Design the upper half of a drone's left wing panel, which lifts 40 N in a 4 g pull-up; 200 are needed a year. From the root's leading edge, x runs outboard, y aft and z up from the flat joint with the lower half, whose outline runs from y 0 to 285 at the root and from -22 to 78 at x 359, and whose 5 mm pegs stand at (72, 85) and (257, 33). In the joint lie two 9 mm spar sleeves, at y 45 to x 164 and at y 157 to x 89; a servo tray 14 mm high stands on it from x 17 to 66 and y 106 to 149, open upward, with its lead coming from a 16 x 7 mm plug in the root at y 131; a light strip 6 x 1.5 mm lies flush in the top from (5, 263) to (325, 66), and an elevon hinges along the rear edge. A 2 mm rib closes the root; behind its window, at y 54 to 100, the servo's lead is plugged in at a connector that lies at x 1 to 11 and y 66 to 92, with the lead's slack above it. A fin glued to the tip toes in by 1.5° toward the tail.

Lift, sleeves and servo all meet in a thin shell, so this half is moulded in bead foam and cored from the joint face.

- The skin is 4 mm thick. Webs and ribs about 6 mm wide stay between the cells and under two slits in the top; wider webs hold the sleeves' grooves. At the outer peg a 6 mm rib would be too thin: the peg's hole would leave only 0.5 mm of foam inboard and 0.8 mm outboard, which beads can't fill. The two front cells beside it therefore end at x 251 and begin at x 263, and this 12 mm rib leaves at least 3.5 mm on each side.
- Those slits take 2 mm rods just under the surface, which carry bending on beyond the ends of the spars.
- From 0.6 of the chord aft the top is flat. The light then lies straight in its groove, and the elevon gets a straight hinge.
- The rear edge stays blunt, 3 mm above the joint, because a feather edge in foam would not hold a hinge.
- The servo pocket opens upward with a notch on its inboard side, so servo and lead drop in together.
- The root face has 3° of draft, since the mould shuts on it.

The model, in CadQuery:

```python
"""Left wing top, drawn in the aircraft's place: the root's leading edge on the joint face lies at x = 136, y = 0, z = 44."""

import math
import cadquery as cq


def tan(degrees):
    return math.tan(math.radians(degrees))


def along(a, b, x):
    """The y at x on the line through the points a and b."""
    return a[1] + (b[1] - a[1]) * (x - a[0]) / (b[0] - a[0])


SPAN = 1000
CHORD_Z = 44  # chord plane, where the foam halves meet
BODY_HALF, BOOM_T, RIB_T, FIN_T = 128, 6, 2, 5
RIB_X = BODY_HALF + BOOM_T
ROOT_X, TIP_X = RIB_X + RIB_T, SPAN / 2 - FIN_T
DRAFT, SHUT_DRAFT = 2, 3  # of the foam's pockets, and of its end faces, on which the mould shuts
PRINT_PLAY = 0.3
DECK_Z = 70
PEG_D, PEG_H = 5, 3
SLEEVE_D = 9
SPARS = {"Main": (45, 300), "Rear": (157, 225)}  # y, half length
ROD_D, SPAR_END_PLAY = 2, 0.2  # the spars end against foam, which gives
ROOT_CHORD, TIP_LEAD_Y, HINGE_SWEEP, TIP_TOE = 285, -22, 30, 1.5
WING_HEIGHTS = {ROOT_X: (16, 12), TIP_X: (8, 6)}  # above and below the chord plane
EDGE_HALF, EDGE_BELOW, REAR_SLOPE, FLAT_FROM = 3, 3.5, 5, 0.6  # the top is flat from 0.6 of the chord to the blunt hinge edge
WING_WALL, WEB = 4, 6
WING_RODS = {"Front": ((140, 81), (489, 22)), "Rear": ((140, 222), (488, 41))}
WING_BAYS_X = [(142, 205), (211, 302), (308, 390), (396, 475)]
WING_PEGS = [(208, 85), (393, 33)]
LIGHT_ENDS, LIGHT_W, LIGHT_T, LIGHT_TIP, LIGHT_POINT = ((141, 263), (461, 66)), 6, 1.5, 32, 1.6  # a straight strip between two pointed light guides
LIGHT_REBATE_X, LIGHT_REBATE = 139, [(266, 43), (254, 43), (253.5, 47.4), (171, 54.4), (139, 48.5)]  # open along the root for the light's lead: y and z of its floor
WING_PLUG_AT = (131, 47.5)
WING_PLUG_SIZE = (16, 7)
LEAD_Y = WING_PLUG_AT[0]
SLACK_ROOM = (140, 97)
LEAD_NOTCH_W, SERVO_RIM = 5, 4.6  # the lead drops in with the servo, through a notch in the bare rim on its inboard side
PLUG_POCKET, PLUG_POCKET_Z = (152, 56, 100), 54  # behind the root rib's large window: to x, from y, to y; roof


def lead_y(x):
    return along((ROOT_X, 0), (TIP_X, TIP_LEAD_Y), x)


def hinge_y(x):
    return ROOT_CHORD - (x - ROOT_X) * tan(HINGE_SWEEP)


def tip_plane():
    """The inner face of a tip fin, which toes in toward the tail: x along the aircraft, y upward, z toward +x."""
    return cq.Plane((TIP_X + (TIP_LEAD_Y - 2) * tan(TIP_TOE), 0, 0), (-tan(TIP_TOE), 1, 0), (1, tan(TIP_TOE), 0))


SERVO_SIZE, SERVO_AT = (31, 35, 10), (170.5, 125, 53.5)
TRAY_WALL, WELL_W, WELL_L = 1.6, 16, 41


def prism(points, z0, z1, radius=0, draft=0):
    """An outline drawn out from z0 to z1, with round corners, narrowing by the draft."""
    outline = cq.Sketch().polygon([*points, points[0]])
    if radius:
        outline = outline.vertices().fillet(radius).reset()
    return cq.Workplane("XY", origin=(0, 0, z0)).placeSketch(outline).extrude(z1 - z0, taper=draft)


def corners(x0, x1, y0, y1):
    return [(x0, y0), (x1, y0), (x1, y1), (x0, y1)]


def slit(start, end, d):
    """A round-bottomed slit for a rod from start to end, open upward."""
    run = end - start
    plane = cq.Plane(start, run.cross(cq.Vector(0, 0, -1)), run)
    return cq.Workplane(plane).center(0, 2 * d).slot2D(5 * d, d, 90).extrude(run.Length)


def outboard():
    """All that lies above the chord plane, outboard of the left wing's drafted root face."""
    points = [(ROOT_X, CHORD_Z), (SPAN, CHORD_Z), (SPAN, 2 * CHORD_Z), (ROOT_X + CHORD_Z * tan(SHUT_DRAFT), 2 * CHORD_Z)]
    return cq.Workplane("XZ").polyline(points).close().extrude(SPAN, both=True)


def peg(x, y, play=0):
    return cq.Solid.makeCone(PEG_D / 2 + play, PEG_D / 2 - 0.5 + play, PEG_H + 1 + 3 * play, cq.Vector(x, y, CHORD_Z - 1))


def spline(points):
    """A cubic spline that the points steer."""
    spans = len(points) - 3
    knots = [0] * 3 + list(range(spans + 1)) + [spans] * 3
    through = [points[0]]
    for k in range(4, spans + 3):
        p, q, r = points[k - 3:k]
        a = p + (q - p) * ((knots[k] - knots[k - 2]) / (knots[k + 1] - knots[k - 2]))
        b = q + (r - q) * ((knots[k] - knots[k - 1]) / (knots[k + 2] - knots[k - 1]))
        through.append((a + b) * 0.5)
    through.append(points[-1])
    tangents = [(points[1] - points[0]) * 3, (points[-1] - points[-2]) * 3]
    return cq.Edge.makeSpline(through, tangents=tangents, parameters=[float(k) for k in range(spans + 1)], scale=False)


def aerofoil(x):
    """The wing's section at the root or the tip."""
    above, below = WING_HEIGHTS[x]
    chord = hinge_y(x) - lead_y(x)
    flat = [(share, EDGE_HALF + (1 - share) * chord * tan(REAR_SLOPE)) for share in (1, FLAT_FROM, FLAT_FROM - 0.14)]
    nose = [(0.26, 1.06 * above), (0.09, 0.75 * above), (0, 0.3 * below), (0, 0), (0, -0.55 * below), (0.09, -0.86 * below), (0.26, -1.08 * below), (0.52, -0.92 * below),
            (1, -EDGE_BELOW)]
    points = [cq.Vector(x, lead_y(x) + share * chord, CHORD_Z + z) for share, z in flat + nose]
    return cq.Wire.assembleEdges([cq.Edge.makeLine(points[0], points[1]), spline(points[1:]), cq.Edge.makeLine(points[-1], points[0])])


wing_loft = cq.Solid.makeLoft([aerofoil(x) for x in (ROOT_X, TIP_X)], True)
wing_skin = cq.Workplane(obj=wing_loft).cut(cq.Workplane(tip_plane()).rect(SPAN, SPAN).extrude(10))


def wing_z(x, y):
    """The height of the left wing's top."""
    line = cq.Edge.makeLine(cq.Vector(x, y, CHORD_Z), cq.Vector(x, y, DECK_Z))
    return max(vertex.Z for vertex in line.intersect(wing_skin.val()).Vertices())


def wing_rod_ends(name):
    """A glass rod lies straight in its slit, just under the skin."""
    start, end = (cq.Vector(x, y, wing_z(x, y)) for x, y in WING_RODS[name])
    spots = [start + (end - start) * (k / 4) for k in (1, 2, 3)]
    hollow = max(0, *(spot.z - wing_z(spot.x, spot.y) for spot in spots))
    return [cq.Vector(spot.x, spot.y, round(spot.z - (ROD_D / 2 + hollow + 0.1), 1)) for spot in (start, end)]


def light_plane():
    """The bed of a light strip: x along it from its root end."""
    start, end = (cq.Vector(x, y, CHORD_Z + EDGE_HALF + (hinge_y(x) - y) * tan(REAR_SLOPE) - LIGHT_T - 0.02) for x, y in LIGHT_ENDS)
    return cq.Plane(start, end - start, (tan(HINGE_SWEEP) * tan(REAR_SLOPE), tan(REAR_SLOPE), 1))


LIGHT_L = round(math.dist(*LIGHT_ENDS))


def light_outline(play=0):
    """The bed of the strip, which runs out to a point under each light guide."""
    half, point = LIGHT_W / 2 + play, LIGHT_POINT / 2 + play
    top = [(-play, point), (LIGHT_TIP - play, half), (LIGHT_L - LIGHT_TIP + play, half), (LIGHT_L + play, point)]
    return [*top, *((x, -y) for x, y in top[::-1])]


def tray_outline(play=0):
    """The servo's tray with the well for its arm, about the servo's middle."""
    x, y = (size / 2 + PRINT_PLAY + TRAY_WALL + play for size in SERVO_SIZE[:2])
    well = SERVO_SIZE[0] / 2 + WELL_W + play
    return [(-x, -y), (well, -y), (well, WELL_L - y + 2 * play + 2), (x - 2, WELL_L - y + 2 * play + 2), (x - 2, y), (-x, y)]


def light_rebate():
    (rear, _), (front, _) = LIGHT_REBATE[0], LIGHT_REBATE[-1]
    slope = tan(SHUT_DRAFT)
    inboard = [(ROOT_X - 1, 0), (LIGHT_REBATE_X - CHORD_Z * slope, 0), (LIGHT_REBATE_X + (DECK_Z - CHORD_Z) * slope, DECK_Z), (ROOT_X - 1, DECK_Z)]
    return (
        cq.Workplane("YZ", origin=(ROOT_X - 1, 0, 0))
        .polyline([*LIGHT_REBATE, (front - 2, DECK_Z), (rear + 2, DECK_Z)])
        .close()
        .extrude(LIGHT_REBATE_X + 2 - (ROOT_X - 1))
        .intersect(cq.Workplane("XZ").polyline(inboard).close().extrude(-SPAN))
    )


def wing_outside():
    half = wing_skin.intersect(outboard())
    for name in WING_RODS:
        half = half.cut(slit(*wing_rod_ends(name), ROD_D))
    groove, turn = corners(-1, LIGHT_TIP + 2, -0.9, 0.9), [(1, 0.9), (-9, 0.9), (-9, -4), (-1.5, -3.5), (1, -0.9)]  # for the lead: under the inner guide, and at the root
    for points, z in ((light_outline(0.2), 0), (groove, -1.4), (turn, -5)):
        half = half.cut(cq.Workplane(light_plane()).workplane(offset=z).polyline(points).close().extrude(4 - z))
    return half.cut(light_rebate())


def wing_cells():
    """Cells between the ribs and the webs that lie under spars and rods."""
    front = lambda x: along(*WING_RODS["Front"], x)
    rear = lambda x: along(*WING_RODS["Rear"], x)
    main_y, rear_y = (y for y, _ in SPARS.values())
    clear, web = SLEEVE_D / 2 + 2.5, WEB / 2
    a, b, c, d = WING_BAYS_X
    nose = lambda x: lead_y(x) + 11
    bounds = [(a, nose, lambda x: main_y - clear), (b, nose, lambda x: main_y - clear),
              ((c[0], c[1] - 3), nose, lambda x: front(x) - web), ((d[0] + 3, d[1]), nose, lambda x: front(x) - web),  # a wider rib round the outer peg's hole
              (a, lambda x: main_y + clear, lambda x: front(x) - web), ((a[0], a[1] - 4), lambda x: front(x) + web, lambda x: SERVO_AT[1] - 24),
              (a, lambda x: rear_y + clear, lambda x: rear(x) - web), (c, lambda x: front(x) + web, lambda x: rear(x) - web),
              ((d[0], d[1] - 12), lambda x: front(x) + web + 2, lambda x: rear(x) - web),
              *((bay, lambda x: rear(x) + web, lambda x: rear(x) + web + 18) for bay in (a, b))]
    cells = [[(x0, low(x0)), (x1, low(x1)), (x1, high(x1)), (x0, high(x0))] for (x0, x1), low, high in bounds]
    spar_end = SPARS["Rear"][1] + 8
    cells.append([(b[0] + 2, front(b[0]) + web), (b[1], front(b[1]) + web), (b[1], rear(b[1]) - web), (spar_end, rear(spar_end) - web), (spar_end, rear_y - clear),
                  (b[0] + 2, rear_y - clear)])
    return cells


def wing_room():
    room = prism(corners(ROOT_X - 2, *PLUG_POCKET), CHORD_Z - 1, PLUG_POCKET_Z, 0, DRAFT)
    inside = wing_skin.translate((0, 0, -WING_WALL))
    for points in wing_cells():
        room = room.union(prism(points, CHORD_Z - 1, CHORD_Z + 43, 3, DRAFT / 2).intersect(inside))
    for y, reach in SPARS.values():
        sleeve = cq.Workplane("YZ", origin=(ROOT_X - 2, y, CHORD_Z)).circle((SLEEVE_D + 0.1) / 2)
        room = room.union(sleeve.extrude(reach + SPAR_END_PLAY - (ROOT_X - 2)))
    plug, notch = WING_PLUG_SIZE[0] / 2 + 0.6, SERVO_AT[0] - SERVO_SIZE[0] / 2 - SERVO_RIM
    room = room.union(prism(tray_outline(0.1), DECK_Z - 8, CHORD_Z - 1, 1.5, -1).translate((*SERVO_AT[:2], 0)))
    room = room.union(prism(corners(notch, SERVO_AT[0], LEAD_Y - LEAD_NOTCH_W / 2, LEAD_Y + LEAD_NOTCH_W / 2), DECK_Z - 8, CHORD_Z + 1, 1, -1))
    for x, y in ((ROOT_X - 2, LEAD_Y - plug), SLACK_ROOM):
        room = room.union(prism(corners(x, SERVO_AT[0], y, LEAD_Y + plug), CHORD_Z - 1, CHORD_Z + 9, 0, DRAFT))
    for x, y in WING_PEGS:
        room = room.union(cq.Workplane(obj=peg(x, y, 0.1)))
    return room


result = wing_outside().cut(wing_room())
```
